At the top of a laboratory burner, the gas and air mixture leaves a tube of 13.5 mm bore and must slow down before it burns above a perforated plate; this part joins the two. Its underside rests on a 16.2 mm bead on the tube, which is 15 mm outside and whose end is flared at 45° to 16.6 mm to clamp it. The plate is 22.5 mm across, 0.4 mm thick and domed to a 25 mm radius, must be held for good round its edge, and needs a clear opening of 20.8 mm for its holes. The part may stand 30 mm high, reaches 250 °C at worst and is made 50,000 times a year.

A cup shape does the whole job, and at this volume it is drawn from 1.2 mm strip. C260 is the brass for deep drawing. The cup is 24 mm across and 16.9 mm high; its 21.6 mm bore has 2.6 times the tube's area, which slows the mixture by as much. A 3.5 mm round at the shoulder suits the draw.

The floor has a 15.1 mm hole, straight for 0.5 mm and then opened at 45°, so the tube's flare lies in it and the bead grips from below.

At the top the wall is bored out to a 0.7 mm lip, which leaves a 0.5 mm ledge for the plate. The lip is rolled down to a 21 mm opening and holds the plate without screws or weld. Rolled brass keeps stresses that can crack it later, so the tube, cup and plate, once joined, are stress-relieved together at 260 °C. This is done before they are screwed to the burner's valve, whose plastic parts and rubber seals would not survive it.

The model, in OpenSCAD:

```openscad
// Head. A drawn cup; its lip is bored thin, and rolled down onto the flame plate.

$fn = 96;

HEAD_D = 24;
HEAD_H = 16.9;
HEAD_ROUND = 3.5;
LIP_ROUND = 1.2;
LIP_R = 10.5;
HEAD_T = 1.2;
LIP_WALL = 0.7;
FLOOR_HOLE = 15.1;
FLOOR_LAND = 0.5;
PLATE_T = 0.4;
DOME_R = 25;
HEAD_BORE = HEAD_D - 2 * HEAD_T;
LIP_Z = HEAD_H - LIP_ROUND;  // the plate's ledge lies where the lip starts to turn in
eps = 0.01;

HEAD_SEAT = [
    [FLOOR_HOLE / 2 + HEAD_T - FLOOR_LAND, HEAD_T],
    [FLOOR_HOLE / 2, FLOOR_LAND],
    [FLOOR_HOLE / 2, 0]
];
DOME_CENTRE = -sqrt(pow(DOME_R, 2) - pow(HEAD_BORE / 2, 2));  // the dome's underside rests on the edge of the head's ledge

r = HEAD_D / 2;

// Points of an arc about a centre, from one angle to another.
function arc(centre, radius, start, end, steps = $fn / 4) =
    [for (i = [0 : steps])
        let (a = start + (end - start) * i / steps)
        centre + radius * [cos(a), sin(a)]];

// Half section of all that lies under the flame plate: a dome with a flat brim; lift offsets it outward.
module dome_section(lift = 0) {
    intersection() {
        union() {
            translate([0, DOME_CENTRE]) circle(DOME_R + lift, $fn = 720);
            translate([0, -HEAD_H]) square([HEAD_D, HEAD_H + lift]);
        }
        translate([0, -HEAD_H]) square([r - LIP_WALL, 2 * HEAD_H]);
    }
}

module lip_section() {
    outer_round = LIP_ROUND - 0.05;
    inner_round = 0.2;
    difference() {
        polygon(concat(
            [[LIP_R, -eps], [r, -eps]],
            arc([r - outer_round, LIP_ROUND - outer_round], outer_round, 0, 90),
            arc([LIP_R + inner_round, LIP_ROUND - inner_round], inner_round, 90, 180)
        ));
        dome_section(PLATE_T);
    }
}

module cup_section() {
    inner_round = HEAD_ROUND - HEAD_T;
    polygon(concat(
        arc([r - HEAD_ROUND, HEAD_ROUND], HEAD_ROUND, -90, 0),
        [[r, LIP_Z], [HEAD_BORE / 2, LIP_Z]],
        arc([HEAD_BORE / 2 - inner_round, HEAD_T + inner_round], inner_round, 0, -90),
        HEAD_SEAT
    ));
}

module head() {
    rotate_extrude() {
        union() {
            cup_section();
            translate([0, LIP_Z]) lip_section();
        }
    }
}

head();
```
